- An arm over the drive sprocket of a rubber-tracked carrier. It keeps the track from climbing off the teeth.
- Datum: the vehicle's centre plane and the ground.
- It stands out from a foot plate, 90 mm long and 34 high, whose outer face is at 290 mm and whose middle is 372 mm high.
- The track runs from 295 to 495 mm. Its outer face passes 350 mm above ground, right under the arm.
- Sprocket teeth reach 13 mm into the track.
- A drop-down wall swings over the arm's end, as low as 387 mm.
- A separate cap closes the outer end.
- Load: up to 3 kN upward at the track's middle, 395 mm out.
- Mud, rain and hosing.
- Two per vehicle, 200 a year.

To hold the track on, the arm must be nearer to it than the teeth are deep. A section 25 mm high, centred at 372, has its underside at 359.5. That leaves just under 10 mm over the track, less than the 13 mm of tooth, and the top at 384.5 still passes under the swinging wall.

The load acts 105 mm from the foot: 3 kN x 105 = 315 Nm. A 40 x 25 x 2 hollow section lying flat has a modulus of 1.8 cm³, so it sees 173 MPa, half the yield of S355. The 40 mm width adds strength where height isn't to be had.

I saw it 178 mm long, which covers most of the track's width. Both ends get closed, so a 5 mm hole in the middle of the underside drains it and lets it breathe. It is welded to its foot and powder coated.

CAD program (CadQuery, mm):

```python
"""Outrigger. z runs outward along the arm from the foot's outer face, and +y points down to the track."""

import cadquery as cq

PLATE_T = 4
HULL_V = 280
FRAME_V = HULL_V + PLATE_T
OUTRIGGER = (40, 25)
OUTRIGGER_WALL = 2
OUTRIGGER_V = 468
OUTRIGGER_FOOT = (90, 34, 6)
OUTRIGGER_L = OUTRIGGER_V - FRAME_V - OUTRIGGER_FOOT[2]
VENT_D = 5


def tube(w, h, wall, length):
    """Hollow section along z from 0."""
    bore = (
        cq.Workplane("XY")
        .box(w - 2 * wall, h - 2 * wall, length, centered=(True, True, False))
        .edges("|Z")
        .fillet(wall)
    )
    return (
        cq.Workplane("XY")
        .box(w, h, length, centered=(True, True, False))
        .edges("|Z")
        .fillet(2 * wall)
        .cut(bore)
    )


def vented(w, h, wall, length):
    """A tube that is capped at both ends, with a drain in the middle of its +y face."""
    drain = (
        cq.Workplane("XZ", origin=(0, h / 2, length / 2))
        .circle(VENT_D / 2)
        .extrude(2 * wall)
    )
    return tube(w, h, wall, length).cut(drain)


result = vented(*OUTRIGGER, OUTRIGGER_WALL, OUTRIGGER_L)
```
